The last planetary stage of a 350 N m nutrunner turns 4 to 1, with two rows of four planets between one sun and one ring.

- Mesh with a 20-tooth sun and a 60-tooth ring, module 0.8, 20 degrees; centre distance 16 mm.
- Run on two needle cages side by side, each 6 by 9 mm and 8 mm long, on a 6 mm pin. The needles run directly in this part.
- Sit in a carrier window 19 mm wide and 16.4 mm long, whose corners have a 2 mm radius.
- At peak each mesh carries 1.37 kN, if all eight share equally, and the pin 2.73 kN. Speed on the pin is 660 rpm, both ways.
- Greased.
- 6,400 a year.

The centre distance and the sun fix 20 teeth, with a 17.6 mm tip diameter. Width is the free choice, and 16 mm covers both needle cages and leaves 0.4 mm of end play in the window.

Square tooth ends would foul the window's round corners, which reach about 0.5 mm in from the end at the tooth tips. The ends are therefore bevelled 1.6 mm deep and 0.8 mm long, and the planet runs on its flat end faces. Full teeth remain over 14.4 mm: 1,367 / (14.4 × 0.8) = 119 N/mm² before the tooth-form factor of about 3.

Needles rolling straight in the bore need a hard track, so the steel is 16MnCr5, case-hardened and then ground to 9.03 mm. About 2.5 mm of metal stays between bore and tooth root. Blanks are turned and the teeth hobbed before hardening.

The part in CadQuery (millimetres):

```python
"""Wide planet."""

from math import acos, cos, degrees, pi, radians, sin, tan
import cadquery as cq

WIDE_CAGE = (6, 9, 8)  # two in each wide planet
MODULE, PRESSURE_ANGLE, BACKLASH = 0.8, 20, 0.06
RING_TEETH = 60
OUTPUT_SUN_TEETH = 20
OUTPUT_PLANET_TEETH = (RING_TEETH - OUTPUT_SUN_TEETH) // 2
WIDE_W = 2 * WIDE_CAGE[2]
NEEDLE_PLAY = 0.03
BORE_EDGE = 0.3
TOOTH_BEVEL_H, TOOTH_BEVEL_L = 2 * MODULE, 0.8  # a planet's tooth ends clear the window's round corners, so that it runs on its end faces


def polar(r, angle):
    return r * cos(radians(angle)), r * sin(radians(angle))


def tip_d(teeth, module=MODULE):
    return module * (teeth + 2)


def tooth_flanks(teeth, module=MODULE):
    """For each tooth its two flanks, as points from root to tip and back."""
    pitch = module * teeth / 2
    base = pitch * cos(radians(PRESSURE_ANGLE))
    root, tip = pitch - 1.25 * module, pitch + module

    def involute(r):
        angle = acos(min(base / r, 1))
        return tan(angle) - angle

    thickness = pi * module / 2 - BACKLASH
    radii = [root, base, (base + tip) / 2, tip]
    spread = [degrees(thickness / 2 / pitch + involute(pitch) - involute(r)) for r in radii]
    return [[[polar(r, 360 * k / teeth + side * a) for r, a in zip(radii, spread)][::-side] for side in (-1, 1)] for k in range(teeth)]


def toothed(teeth, width):
    """An involute gear, with a tooth on the x axis."""
    flanks = tooth_flanks(teeth)
    outline = cq.Workplane("XY").moveTo(*flanks[-1][1][-1])
    for up, down in flanks:
        outline = (
            outline.lineTo(*up[0])
            .lineTo(*up[1])
            .threePointArc(up[2], up[3])
            .lineTo(*down[0])
            .threePointArc(down[1], down[2])
            .lineTo(*down[3])
        )
    return outline.close().extrude(-width)


def planet_blank(teeth, cage, width):
    """The turned ring: chamfered bore and bevelled ends, with the bevels run out past the tooth tips."""
    bore = (cage[1] + NEEDLE_PLAY) / 2
    tip = tip_d(teeth) / 2
    return (
        cq.Workplane("XZ")
        .polyline([
            (bore + BORE_EDGE, 0),
            (tip - TOOTH_BEVEL_H, 0),
            (tip + TOOTH_BEVEL_H, -2 * TOOTH_BEVEL_L),
            (tip + TOOTH_BEVEL_H, 2 * TOOTH_BEVEL_L - width),
            (tip - TOOTH_BEVEL_H, -width),
            (bore + BORE_EDGE, -width),
            (bore, BORE_EDGE - width),
            (bore, -BORE_EDGE),
        ])
        .close()
        .revolve(360, (0, 0), (0, 1))
    )


teeth = OUTPUT_PLANET_TEETH
cage = WIDE_CAGE
width = WIDE_W

result = toothed(teeth, width).intersect(planet_blank(teeth, cage, width))
```
